We need an end closure for the arm tubes of a folding octocopter. The tube is aluminium, 20 mm outside and 18 mm inside, sawn square. A 2.5 mm cross pin runs right through it, with its axis 4 mm from the sawn end, and must not be touched. The closure keeps out dirt and water. It is also a foot: with the arms folded down, the packed aircraft stands on its eight tube ends, on tarmac or gravel. Allow 50 N on any one of them. It sits 578 mm from the aircraft's centre, so every gram counts. It never has to come off. We need 1,600 a year.

The foot has to stand on gravel, so I turn it from 6061 and anodise it. A 20 mm rim, 2 mm thick, covers the tube's end face. It passes the 50 N straight into the tube wall, at under 1 MPa, so the joint never carries the standing load.

The pin limits the spigot. Its near side lies 4 − 1.25 = 2.75 mm from the tube's end, so the spigot is 2.5 mm long. At 17.7 mm diameter it leaves 0.15 mm all round for adhesive, which is enough for a part that stays in for good.

A solid plug would weigh about 3.4 g. I bore a 15.5 mm cup from outside, 3.5 mm deep, which leaves a 1 mm floor and a 1.1 mm spigot wall and brings it to 1.6 g. Both outer edges have 0.4 mm chamfers, one to enter the tube and one against burrs from the ground.

The part in OpenSCAD (millimetres):

```openscad
// Tube plug.

$fn = 96;

LEAD_IN = 0.4;
TUBE_D = 20;
PLUG_D = 17.7;
PLUG_L = 2.5;
PLUG_RIM = 2;
PLUG_BORE = 15.5;
PLUG_FLOOR = 1;

// Half section: the rim stands on z = 0, the plug hangs below it.
module plug() {
    rotate_extrude()
        polygon([
            [0, -PLUG_L],
            [PLUG_D / 2 - LEAD_IN, -PLUG_L],
            [PLUG_D / 2, -PLUG_L + LEAD_IN],
            [PLUG_D / 2, 0],
            [TUBE_D / 2, 0],
            [TUBE_D / 2, PLUG_RIM - LEAD_IN],
            [TUBE_D / 2 - LEAD_IN, PLUG_RIM],
            [PLUG_BORE / 2, PLUG_RIM],
            [PLUG_BORE / 2, -PLUG_L + PLUG_FLOOR],
            [0, -PLUG_L + PLUG_FLOOR]
        ]);
}

plug();
```
